We need the back wall of a field robot's electrical housing, 30 a year. It is welded into 1.5 mm sheet sides and roof. Measured from the frame's top, the housing is 1,016 mm wide up to 253, widens to 1,118 between 302 and 363, and narrows to 930 at 442. Under the wall lies a cross tube of the frame, 910 mm long, flush with the wall's outer face and rounded there by 6 mm. The housing's floor, a 2 mm plate on top of the frame, starts 4 mm in from that face.

Fuses and plugs stand on a shelf behind the wall, 490 mm wide and from 257 to 339 high, and fitters must reach them with the housing in place. A separate door with a 20 mm foam seal will cover whatever opening you choose. Motor drives stand lower down and need air through two filter mats, each 180 wide and 150 high, centred 350 mm either side of the middle at height 130. Expect dust and splashing water.

Hands and a screwdriver have to get at a shelf 490 mm wide, so I cut an opening 550 mm wide, from 262 to 400 mm high. It starts just above the shelf and leaves about 60 mm over the tallest unit. Six 8.7 mm holes round it, 11 mm outside its edge, take pressed-in M6 nuts. The door then goes on from outside, with its screws through the middle of the seal.

For the drives there are six slots in front of each mat, 160 × 8 mm, about 150 cm² in all. They cover a field 128 mm high, inside the mat's edge, so all the air that they let in is filtered.

The wall's foot ends 0.5 mm above the frame's top, over the tube's rounded edge. Bare, it leaves a gap of about 2 mm along 910 mm, some 18 cm², where dust and splashing water get in past the mats. So before the housing goes on, the foot gets a self-adhesive strip of closed-cell EPDM foam, 10 mm wide and 10 mm thick, along its whole inner face, 1,013 mm long and hanging 2 mm below the foot. It lands on the floor, which starts 2.5 mm away and stands 1.5 mm above the foot, and is squeezed there from 10 to 6.5 mm. The floor's sides turn up, 2 mm thick, and start 2.5 mm from the wall too. The last 2 mm at each end of the strip are therefore cut down to 3 mm thick, to slide down between them and the wall.

The wall is a flat blank of 1.5 mm DC01, the same thickness as the skins it is welded to. Its edge seams hold it flat, so it needs no folds, and laser cutting makes every opening in one setting.

The model, in build123d:

```python
"""Low back."""

import math
from build123d import *

CLINCH_HOLE = 8.7  # self-clinching nut M6
SKIN_T = 1.5
LOW_BACK_X, LOW_SIDE_X, LOW_NOSE_X, LOW_CHEEK_X, LOW_TOP_X = 540, 890, 951, 850, 700
LOW_Y, LOW_NOSE_Y, LOW_TOP_Y = 508, 430, 465
LOW_CHEEK_Y = LOW_Y + (LOW_SIDE_X - LOW_CHEEK_X) * (LOW_Y - LOW_NOSE_Y) / (LOW_NOSE_X - LOW_SIDE_X)
LOW_H, LOW_NOSE_H = 442, 310
LOW_SLOPE = (LOW_H - LOW_NOSE_H) / (LOW_NOSE_X - LOW_TOP_X)
LOW_CHEEK_Z = (253, 302, LOW_NOSE_H + (LOW_NOSE_X - LOW_CHEEK_X) * LOW_SLOPE)
DOOR_Y, DOOR_Z, DOOR_LAP = 275, (262, 400), 22  # service opening in the low housing's back, level with the plugs and fuses
DOOR_SCREWS = [(k * (DOOR_Y + DOOR_LAP / 2), z) for k in (1, 0, -1) for z in (DOOR_Z[0] - DOOR_LAP / 2, DOOR_Z[1] + DOOR_LAP / 2)]
BACK_VENTS = [(350, 130), (-350, 130)]
MAT = (180, 150, 8)
X = Vector(1, 0, 0)
CUT = Mode.SUBTRACT


def outline(points, r=0):
    """A face through corners (x, y) or (x, y, radius); r rounds the others."""
    corners, ends = [Vector(*p[:2]) for p in points], []
    for k, p in enumerate(corners):
        radius = points[k][2] if len(points[k]) > 2 else r
        a, b = (corners[k - 1] - p).normalized(), (corners[(k + 1) % len(corners)] - p).normalized()
        half = math.acos(max(-1, min(1, a.dot(b)))) / 2
        back = radius / math.tan(half)
        ends.append((p + a * back, p + (a + b).normalized() * (radius / math.sin(half) - radius) if radius else None, p + b * back))
    edges = [Edge.make_three_point_arc(*e) for e in ends if e[1] is not None]
    edges += [Edge.make_line(a[2], b[0]) for a, b in zip(ends, ends[1:] + ends[:1]) if (a[2] - b[0]).length > 1e-6]
    face = Face(Wire(edges))
    return face if face.normal_at().Z > 0 else -face


def inset(corners, normal, backs):
    """The corners of a flat polygon whose edges are each set back by so much."""
    ways = [(b - a).normalized() for a, b in zip(corners, corners[1:] + corners[:1])]
    turns = [ways[k - 1].cross(ways[k]).dot(normal) for k in range(len(ways))]
    return [p + (ways[k] * backs[k - 1] - ways[k - 1] * backs[k]) / turns[k] for k, p in enumerate(corners)]


def pins(d, points, way, length, mode=Mode.ADD):
    """Cylinders that start at the points and run along way."""
    add([Solid.make_cylinder(d / 2, length, Plane(Vector(p), z_dir=way)) for p in points], mode=mode)


def drill(d, points, way, depth):
    pins(d, points, way, depth, CUT)


def fold(skin, picks, t, inside, r=None):
    """Folded sheet. skin: flat panels by name, as corners on the outer side. picks: those of this piece, each bent from the first before it that it meets.
    Every other edge between two panels is an open corner seam. inside: a point on the metal's side of the first pick. r: the inner radius."""
    r, skin = r or t, {name: [Vector(p) for p in corners] for name, corners in skin.items()}
    edges = lambda name: list(zip(skin[name], skin[name][1:] + skin[name][:1]))
    normal = lambda name: sum((a.cross(b) for a, b in edges(name)), Vector()).normalized()
    beside = lambda name, a, b: next((other for other in skin if other != name and ((a, b) in edges(other) or (b, a) in edges(other))), None)
    if normal(picks[0]).dot(Vector(inside) - skin[picks[0]][0]) > 0:
        skin[picks[0]].reverse()
    for name in (wound := [picks[0]]):
        for a, b in edges(name):
            if (other := beside(name, a, b)) not in (None, *wound):
                wound.append(other)
                if (a, b) in edges(other):
                    skin[other].reverse()
    parent = {name: next(p for p in picks[:k] if p in [beside(name, *e) for e in edges(name)]) for k, name in enumerate(picks) if k}
    solids, lips = [], {}
    for name in picks:
        n, backs, meets = normal(name), [], []
        for a, b in edges(name):
            other = beside(name, a, b)
            free, bent = other is None, (name, other) in parent.items() or (other, name) in parent.items()
            convex = not free and normal(other).dot(n.cross(b - a)) < 0
            slope = 0 if free else math.tan(math.radians(n.get_angle(normal(other))) / 2)
            backs.append(0 if free else (r + t * convex) * slope if bent else t * convex * slope + (0.15 if other in picks else 0.02))
            meets.append((other, convex, bent))
        flat = inset(skin[name], n, backs)
        solids.append(Solid.extrude(Face(Wire.make_polygon(flat)), -n * t))
        for k, (other, convex, _) in enumerate(meets):  # a relief where two bends meet
            a, b = flat[k], flat[(k + 1) % len(flat)]
            relief = (b - a).normalized() * 0.75 * t
            lips[name, other] = a + relief * meets[k - 1][2], b - relief * meets[(k + 1) % len(flat)][2], convex
    for name, other in parent.items():
        (a, b, convex), (d, c, _) = lips[other, name], lips[name, other]
        n, way = normal(other), (b - a).normalized()
        a, b = a + way * max(0, (c - a).dot(way)), b + way * min(0, (d - b).dot(way))
        axis = Axis(a - n * (r + t) if convex else a + n * r, n.cross(normal(name)))
        solids.append(Solid.revolve(Face(Wire.make_polygon([a, b, b - n * t, a - n * t])), n.get_angle(normal(name)), axis))
    return solids[0].fuse(*solids[1:], tol=1e-4).clean()


def both_sides(**panels):
    """Panels on the +y side, and their mirror images."""
    return {f"{name}{'+' if s > 0 else '-'}": [(x, s * y, z) for x, y, z in corners] for name, corners in panels.items() for s in (1, -1)}


def across(*corners):
    """The panel between a row of corners on the +y side and its mirror image."""
    return [*corners, *((x, -y, z) for x, y, z in reversed(corners))]


def low_skin():
    (z1, z2, z3), b, yc = LOW_CHEEK_Z, LOW_BACK_X, LOW_CHEEK_Y
    side = [(LOW_SIDE_X, LOW_Y, 0.5), (LOW_SIDE_X, LOW_Y, z1), (LOW_CHEEK_X, yc, z2), (LOW_CHEEK_X, yc, z3), (LOW_TOP_X, LOW_TOP_Y, LOW_H)]
    back, foot, brow = [(b, y, z) for _, y, z in side], (LOW_NOSE_X, LOW_NOSE_Y, 0.5), (LOW_NOSE_X, LOW_NOSE_Y, LOW_NOSE_H)
    bands = {name: [back[k], side[k], side[k + 1], back[k + 1]] for k, name in enumerate(("side", "under", "cheek", "eave"))}
    return {"top": across(back[4], side[4]), "slope": across(side[4], side[3], brow), "nose": across(foot, brow), "back": across(*back),
            **both_sides(**bands, corner=[foot, *side[:4], brow])}


def door_face(lap=0):
    """The service opening in y and z, or an outline that laps over it."""
    y, z0, z1 = DOOR_Y + lap, DOOR_Z[0] - lap, DOOR_Z[1] + lap
    return outline([(-y, z0), (y, z0), (y, z1), (-y, z1)], 10)


with BuildPart() as part:
    add(fold(low_skin(), ["back"], SKIN_T, (700, 0, 100)))  # a foam strip 10 x 10 on the inner face, 2 below the foot, seals it to the floor
    with BuildSketch(Plane.YZ.offset(LOW_BACK_X)):  # vents behind the drives
        with Locations(*BACK_VENTS), GridLocations(1, 24, 1, 6):
            SlotOverall(MAT[0] - 20, 8)
        add(door_face())
    extrude(amount=SKIN_T, mode=CUT)
    drill(CLINCH_HOLE, [(LOW_BACK_X, *p) for p in DOOR_SCREWS], X, SKIN_T)

result = part.part
```
